This is the main plate of a die cart's lifting deck, twelve a year. It joins the frame below to the rollers above. Datum: centre line (plus is the cart's left) and cart front.

Below it stand forks at 370 to 395 either side, whose cheeks rise past the plate behind 1,280, pusher bars at 573 to 593 and 737 to 757, cross beams, and a front plate along the front edge at -10.

On it lie sixteen roller bars, 36 x 215, at ±305 and ±787 across and 82.5, 439.5, 796.5 and 1,153.5 back. Each has M8 screws at ±42.5 and 40 mm rollers, 21 wide, at 0 and ±85 along it, with axes 11 above your plate. An outer bar may pass on 19.6 kN, an inner one behind the front 9.8 kN.

At ±665 a 20 mm blade travels back to 1,412; it is fitted from the front. A 245 x 270 hatch lies at 1,096. The mast stands behind 1,328, from 253 to 358 either side, and the console behind 1,350 between its channels. Chips fall everywhere.

A 5 mm cover sheet lies round the bars, on M8 screws at ±492 across and 795 back. Underneath hang rest buffers with M10 studs at ±917 and 42, and hose clamps on M6 screws at ±340 and 1,226, and at ±540 and 1,345 and 1,560.

Lowered, the deck passes three things on the chassis. At the left rear a cover's edge slants from 945 across, 1,145 back to 790 across, 1,320 back, and runs on rearward at 790. On the right stands a round cap, 85 across, at -1,040 and 660, and behind 1,462 the battery's column, from -800 outward, which the raised deck passes too.

Everything on the deck meets in this plate, so one laser-cut blank of 10 mm S355 places it all, and the frame is welded underneath.

The load between roller and frame sets the thickness. An outer bar sits 30 mm beyond its pusher bar: 19,600 x 30 / (215 x 10² / 6) = 164 MPa. An inner bar sits 65 mm from the fork: 9,800 x 65 / 3,583 = 178 MPa.

The rollers dip 9 mm below the plate's surface, so each has a 24 x 40 opening (at the front edge a notch), through which chips also fall. Tapped holes beside them take the bars' screws.

Two 40 mm slots give the blades 10 mm on each side. They are open at the front, since the carriages enter there; the front plate ties the tongues together again.

Between the forks two large windows save weight where nothing rolls. The rear edge is notched round mast and console, and two tails run back beside them.

CAD program (CadQuery, mm):

```python
"""Deck base."""

import cadquery as cq

HEAVY = 25
THICK = 20
PLATE = 10
SIDES = (1, -1)
RISER = 765
RIB_X = 228
MAST_X = RIB_X + HEAVY
MAST_Y = 1403
MAST_DEEP = 150
MAST_FRONT = MAST_Y - MAST_DEEP / 2
FORK_X = 370
CHEEK_FRONT = 1308
DECK_HALF, DECK_FRONT, DECK_BACK, TAIL_END, WING_R = 1030, -10, 1344, 1762, 130
BEAM_YS = (230, 780, 1278)
ROW_XS = (-787, -305, 305, 787)
BAR_YS = [82.5 + 357 * k for k in range(4)]
ROLLER_YS = (-85, 0, 85)
BAR_SCREW_YS = (-42.5, 42.5)
ROLLER_D = 40
ROLLER_W = 21
POCKET_W = ROLLER_W + 1
HATCH_Y = 1096
HATCH_W = 245
HATCH_L = 270
DECK_SCREW, REST_BUFFER = (492, 795), (917, 42)
HOSE_Y = 1210
HOSE_X = 556
DECK_CLAMP_X = 340
DECK_CLAMP_YS = (1345, 1560)
PUSH_X = 665
CHANNEL = 72
BEARING_PLATE_Y = 1490

BUFFER_AT = [(s * REST_BUFFER[0], REST_BUFFER[1]) for s in SIDES]
DECK_CLAMPS = [spot for s in SIDES for spot in ((s * DECK_CLAMP_X, HOSE_Y + 16),
                                                *[(s * (HOSE_X - 16), y) for y in DECK_CLAMP_YS])]
BAR_BOLTS = [(x, y + dy) for x in ROW_XS for y in BAR_YS for dy in BAR_SCREW_YS]
DECK_BOLTS = [(s * DECK_SCREW[0], DECK_SCREW[1]) for s in SIDES]


def deck_blank(cheek_x, gap):
    """The deck in plan: wings, tails, and the notches for mast, cheeks, rear cover and cap."""
    tail = lambda s: [(s * RISER, TAIL_END), (s * (PUSH_X - CHANNEL - THICK), TAIL_END), (s * cheek_x, 1555),
                      (s * cheek_x, CHEEK_FRONT - 28 - gap), (s * (FORK_X - 1), CHEEK_FRONT - 28 - gap),
                      (s * (FORK_X - 1), MAST_FRONT - 6), (s * (MAST_X - 8), MAST_FRONT - 6), (s * (MAST_X - 8), DECK_BACK - 1)]
    notch = [(-DECK_HALF, 735), (-958, 710), (-958, 610), (-DECK_HALF, 580)]
    corners = [(DECK_HALF, DECK_FRONT), (DECK_HALF, 1010), (RISER, 1325), *tail(1), *reversed(tail(-1)),
               (-RISER, 1322), (-DECK_HALF, 1322), *notch, (-DECK_HALF, DECK_FRONT)]
    rounds = {
        WING_R: [(DECK_HALF, DECK_FRONT), (-DECK_HALF, DECK_FRONT), (-DECK_HALF, 1322)],
        10: [(DECK_HALF, 1010), (-RISER, 1322), (-958, 710), (-958, 610)],
        5: [(RISER, TAIL_END), (-RISER, TAIL_END), (-DECK_HALF, 735), (-DECK_HALF, 580)],
    }
    blank = cq.Workplane("XY").polyline(corners).close().extrude(PLATE)
    for radius, spots in rounds.items():
        blank = (
            blank.edges("|Z")
            .filter(lambda e: (round(e.Center().x), round(e.Center().y)) in spots)
            .fillet(radius)
        )
    return blank


def windows(width, length, radius, spots):
    return cq.Workplane("XY").pushPoints(spots).rect(width, length).extrude(PLATE).edges("|Z").fillet(radius)


def window(x0, x1, y0, y1, radius):
    return windows(x1 - x0, y1 - y0, radius, [((x0 + x1) / 2, (y0 + y1) / 2)])


push_slots = (
    cq.Workplane("XY")
    .pushPoints([(s * PUSH_X, (DECK_FRONT + BEARING_PLATE_Y - 5) / 2) for s in SIDES])
    .rect(40, BEARING_PLATE_Y - 5 - DECK_FRONT)
    .extrude(PLATE)
    .edges("|Z and >Y")
    .fillet(8)
)

result = (
    deck_blank(FORK_X + HEAVY, 0)
    .cut(push_slots)
    .cut(window(-240, 240, BEAM_YS[0] + 30, BEAM_YS[1] - 50, 40))
    .cut(window(-240, 240, BEAM_YS[1] + 30, HATCH_Y - HATCH_L / 2 - 40, 40))
    .cut(windows(HATCH_W + 3, HATCH_L + 3, 6, [(0, HATCH_Y)]))
    # chips fall through under each roller
    .cut(windows(POCKET_W + 2, ROLLER_D, 3, [(x, y + dy) for x in ROW_XS for y in BAR_YS for dy in ROLLER_YS]))
    .faces(">Z")
    .workplane(origin=(0, 0, 0))
    .pushPoints(BAR_BOLTS + DECK_BOLTS)
    .hole(8)
    .pushPoints(BUFFER_AT)
    .hole(10)
    .pushPoints(DECK_CLAMPS)
    .hole(6)
)
```
